This hub ties a servo's horn to the fixed side of a robot arm's waist bearing and holds the bearing's inner ring down. Datum: waist axis, bearing underside at z = 0.

- Bearing: 30 x 42 x 7; the inner ring's rim is 33.6 mm.
- Fixed spacer below: a 24 mm recess with its floor at z = -2.3. Two 2.5 mm dowels stand up from it to z = 0.2, on a 16 mm circle at 45° and 225°.
- Horn: a 20 mm disc, 2.5 thick, mounting face down at z = 0.5, with four M3 threads on a 14 mm circle from 0°. Its screws come from below. The horn's centre screw, head 5.5 mm, is also reached from below.
- The servo turns above: a boss sweeps a 26 mm circle at z = 8, and the case beyond it lies at z = 9.

It sees 2.38 N m of twist at stall and 1 N m of tipping from the arm's weight, indoors. Quantity: 2,000 a year.

The horn's screws are the only ones here, so they must also clamp the bearing. A 33 mm flange lies on the inner ring at z = 7, and the pilot ends at z = -2, 0.3 mm above the recess floor. All the screws' pull therefore goes through the ring.

It is turned from 6061-T6 bar. The pilot is 23.95 mm for the 24 mm recess. The spigot is 29.98 mm for the 30 mm bore and slides in by hand. The horn drops into a 20.1 mm pocket with a 2.5 mm floor, which holds it near the centre while the screws start.

The flange's top is at z = 8.5, 0.5 mm under the servo's case. The boss hangs lower, so a mouth 27 mm wide and 0.8 mm deep gives it 0.3 mm.

The dowel holes are 2.6 mm, so the pilot centres the hub and the dowels only stop it turning. A 7 mm bore passes the centre screw.

The model, in CadQuery:

```python
"""Waist hub. Pulled down by the horn's screws, its flange clamps the inner ring.

Here z = 0 is the pilot's lower end, 2 mm below the bearing's underside.
"""

from math import cos, radians, sin
import cadquery as cq

M2, M2_5, M3, M4 = 2, 2.5, 3, 4
CLEAR = {M2: 2.4, M2_5: 2.9, M3: 3.4, M4: 4.5}
SEAT_LEAD = 0.3
DOWEL_D = 2.5
DOWEL_HOLE = DOWEL_D + 0.1
HORN_D = 20
HORN_PCD = 14
B6806 = (30, 33.6, 38.4, 42, 7, 0, 0)
HORN_ACCESS = 7
RACE_PLAY = 0.02
HUB_FLANGE_D, HUB_FLANGE, HUB_FLOOR, HUB_GAP = 33, 1.5, 2.5, 0.3
HUB_MOUTH_D, HUB_MOUTH = 27, 0.8  # clears the boss on the servo's gear cap
WAIST_PILOT_D, WAIST_PILOT, WAIST_PILOT_PLAY, WAIST_DOWEL_PCD = 24, 2.3, 0.05, 16  # the hub's pilot in the spacer


def polar(radius, angle, centre=(0, 0)):
    return (centre[0] + radius * cos(radians(angle)), centre[1] + radius * sin(radians(angle)))


def circle_of(diameter, count, start=0, centre=(0, 0)):
    return [polar(diameter / 2, start + k * 360 / count, centre) for k in range(count)]


WAIST_SCREWS, WAIST_DOWELS = circle_of(HORN_PCD, 4), circle_of(WAIST_DOWEL_PCD, 2, 45)
HUB_SPIGOT, HUB_SPIGOT_D, HUB_POCKET_D, LEAD_IN = B6806[4] - HUB_GAP, B6806[0] - RACE_PLAY, HORN_D + 0.1, 0.4

pilot, seat = (WAIST_PILOT_D - WAIST_PILOT_PLAY) / 2, WAIST_PILOT + HUB_SPIGOT
top, mouth = seat + HUB_FLANGE, seat + HUB_FLANGE - HUB_MOUTH
hub = (
    cq.Workplane("XZ")
    .polyline([
        (HORN_ACCESS / 2, 0), (pilot - LEAD_IN, 0), (pilot, LEAD_IN), (pilot, WAIST_PILOT),
        (HUB_SPIGOT_D / 2 - LEAD_IN, WAIST_PILOT), (HUB_SPIGOT_D / 2, WAIST_PILOT + LEAD_IN), (HUB_SPIGOT_D / 2, seat),
        (HUB_FLANGE_D / 2, seat), (HUB_FLANGE_D / 2, top), (HUB_MOUTH_D / 2, top), (HUB_MOUTH_D / 2, mouth),
        (HUB_POCKET_D / 2 + LEAD_IN, mouth), (HUB_POCKET_D / 2, mouth - LEAD_IN), (HUB_POCKET_D / 2, HUB_FLOOR), (HORN_ACCESS / 2, HUB_FLOOR),
    ])
    .close()
    .revolve(360, (0, 0, 0), (0, 1, 0))
)
hub = hub.cut(cq.Workplane("XY").pushPoints(WAIST_SCREWS).circle(CLEAR[M3] / 2).extrude(HUB_FLOOR))

# Reamed holes with a lead-in chamfer
hub = hub.cut(cq.Workplane("XY").pushPoints(WAIST_DOWELS).circle(DOWEL_HOLE / 2).extrude(HUB_FLOOR))
hub = hub.faces("<Z").edges(cq.selectors.RadiusNthSelector(0)).chamfer(SEAT_LEAD)

result = hub
```
